A removable hand crank tilts our rotary table. Design the shaft that takes the crank outside the gear case and drives the first gear inside.

Measure along the shaft from the gear's axis, outward to the hand. The gear is bronze, with 20 teeth of normal module 1.75, its axis crossing 32.6 mm away at right angles. It must turn once for five turns of the crank, and is cut for a right-handed 28 mm worm.

The inner bearing is a 16 mm bush, from 35 to 19 mm inward, with a flange that can take thrust. The outer one is a collar with a 34 mm bore, from 23 to 41 mm outward. The shaft enters through a 42 mm hole, and the collar then slides on over its outer end.

The crank's socket is a 30 mm hexagon, covering 90 to 122 mm, with a detent groove, 32 mm in diameter, at 97 mm. It pulls off by hand.

Full hand force gives 12 N·m, and 12 × 5 / 0.0186 = 3.2 kN of thrust, either way. Grease inside, coolant outside. 40 a year.

Five to one on 20 teeth needs a four-start worm, here 28 mm in pitch diameter. It is cut in one piece with the shaft, in 31CrMoV9, then nitrided. The flanks are polished because they slide on bronze, and the journals are ground.

Thrust comes from both directions. Inward, a 20 mm shoulder runs against the bush's flange. Outward, a 39 mm flange runs against the collar. Each has 0.15 mm of play. That flange and the worm, 31.3 mm over its tips, both pass the 42 mm hole.

The journals are 15.96 and 33.96 mm, for running play of 0.04 mm.

The hexagon is 30 mm across flats, and its corners would measure 34.6 mm. They are turned down to 33.2 mm, since the 34 mm collar has to slide over them.

An M6 threaded cross-hole at 97 mm takes a spring plunger, whose ball is to drop into the socket's groove. As drawn, the hole comes out at two corners of the hexagon, where the socket is wider than its 32 mm groove, so the ball finds no groove and the crank is not held on. Before the shaft is made, the hexagon must be turned 30° about the shaft's axis, so that the hole runs from flat to flat. The outside is blackened.

The model, in CadQuery:

```python
"""Input worm shaft. Four-start worm, thrust flange, journal and driving hexagon; z = 0 is the worm's middle."""

import math
import cadquery as cq


def lead_angle(module, worm_d, starts=1):
    return math.degrees(math.asin(module * starts / worm_d))


RUN = 0.04  # running play, off the shaft
UNDERCUT_W = 2.5
UNDERCUT_DEPTH = 0.6
UNDERCUT_R = 0.5
BUSH_FLANGE = 3  # thickness and overhang of a sintered bush's flange, ISO 2795
HARD_CORNER = 0.5  # inside corners of hardened pieces
CHEEK_X = 222
RIGHT_CHEEK_T = 50
GEAR_X = 244
STAGE_M = 1.75
STAGE_STARTS = 4
CRANK_WORM_D = 28
CRANK_WORM_L = 26
COLLAR_SPIGOT_D = 42
COLLAR_SPIGOT_L = 5
CRANK_END_PLAY = 0.15
CRANK_BUSH_L = 16
CRANK_PILOT_D = 16
CRANK_CORE_D = 20
CRANK_FLANGE_T = 4
CRANK_FLANGE_END = CHEEK_X + RIGHT_CHEEK_T - COLLAR_SPIGOT_L - CRANK_END_PLAY - GEAR_X  # from the worm's middle
CRANK_SHOULDER = CHEEK_X + BUSH_FLANGE + CRANK_END_PLAY - GEAR_X  # it runs on the bush's flange
CRANK_SHAFT_D, CRANK_HEX, CRANK_HEX_X = 34, 30, (322, 366)
DETENT_X = 341
HEX_CORNERS_D = 33.2


def turn(*corners):
    """Revolves a section of (radius, z) about z."""
    return cq.Workplane("XZ").polyline(corners).close().revolve(360, (0, 0, 0), (0, 1, 0))


def ring(outer, inner, z0, z1, edge=0.5):
    """A turned ring or, with no bore, a rod; its outer edges are broken."""
    r = outer / 2
    return turn((inner / 2, z0), (r - edge, z0), (r, z0 + edge), (r, z1 - edge), (r - edge, z1), (inner / 2, z1))


def undercut(d, shoulder, side):
    """Run-out for the grinding wheel, on that side of a shoulder."""
    floor, over, ramp = d / 2 - UNDERCUT_DEPTH, d / 2 + UNDERCUT_DEPTH, UNDERCUT_DEPTH / math.tan(math.radians(20))
    return (
        cq.Workplane("XZ")
        .moveTo(over, shoulder)
        .lineTo(floor + UNDERCUT_R, shoulder)
        .tangentArcPoint((floor, shoulder + side * UNDERCUT_R), relative=False)
        .lineTo(floor, shoulder + side * (UNDERCUT_W - ramp))
        .lineTo(over, shoulder + side * (UNDERCUT_W + ramp))
        .close()
        .revolve(360, (0, 0, 0), (0, 1, 0))
    )


def worm_lead(module, d, starts=1):
    return math.pi * d * math.tan(math.radians(lead_angle(module, d, starts)))


def worm_blank(module, d, length):
    """Its ends are bevelled to below the root, which trims the thread's feather edges."""
    tip, foot, end = d / 2 + module - 0.1, d / 2 - 1.4 * module, length / 2
    return turn((0, -end), (foot, -end), (tip, 1.4 * module - end), (tip, end - 1.4 * module), (foot, end), (0, end))


def worm_thread(module, d, length, starts=1):
    """A right-handed worm about z, with a groove on +x at its middle."""
    lead, slope = worm_lead(module, d, starts), math.tan(math.radians(20))
    root, out = -1.25 * module, 1.2 * module
    section = [
        (d / 2 + h, side * (lead / starts / 4 + h * slope))
        for h, side in ((root, -1), (out, -1), (out, 1), (root, 1))
    ]
    helix = cq.Wire.makeHelix(lead, lead, d / 2)
    groove = cq.Workplane("XZ").polyline(section).close().sweep(helix, isFrenet=True)

    worm = worm_blank(module, d, length).rotate((0, 0, 0), (0, 0, 1), 40)
    turns = math.ceil((length / 2 + 1.5 * module) / lead)
    for start in range(starts):
        for k in range(-turns, turns):
            worm = worm.cut(groove.rotate((0, 0, 0), (0, 0, 1), 360 * start / starts).translate((0, 0, k * lead)))
    return worm


inner, flange = CHEEK_X - GEAR_X, CRANK_FLANGE_END
hex_from, hex_to = (x - GEAR_X for x in CRANK_HEX_X)

hexagon = (
    cq.Workplane("XY", origin=(0, 0, hex_from))
    .polygon(6, CRANK_HEX, circumscribed=True)
    .extrude(hex_to - hex_from)
)
drive = ring(HEX_CORNERS_D, 0, hex_from, hex_to, (HEX_CORNERS_D - CRANK_HEX + 1) / 2).intersect(hexagon)
detent = cq.Workplane("YZ", origin=(0, 0, DETENT_X - GEAR_X)).circle(6 / 2).extrude(CRANK_HEX, both=True)

shaft = (
    ring(CRANK_PILOT_D - RUN, 0, inner + BUSH_FLANGE - CRANK_BUSH_L, 0)
    .union(ring(CRANK_CORE_D, 0, CRANK_SHOULDER, flange, 0.3))
    .union(ring(COLLAR_SPIGOT_D - 3, 0, flange - CRANK_FLANGE_T, flange, 0.3))
    .union(ring(CRANK_SHAFT_D - RUN, 0, flange - 1, hex_from - 1.5, 1))
    .union(ring(CRANK_HEX - 1, 0, flange, hex_to - 5))
    .union(drive)
    .cut(undercut(CRANK_PILOT_D, CRANK_SHOULDER, -1))
    .cut(undercut(CRANK_SHAFT_D, flange, 1))
    .cut(detent)
    .union(worm_thread(STAGE_M, CRANK_WORM_D, CRANK_WORM_L, STAGE_STARTS))
)
roots = shaft.edges("%CIRCLE").filter(lambda edge: abs(edge.radius() - CRANK_CORE_D / 2) < 0.01)
result = roots.sort(lambda edge: edge.Center().z)[1:].fillet(HARD_CORNER)
```
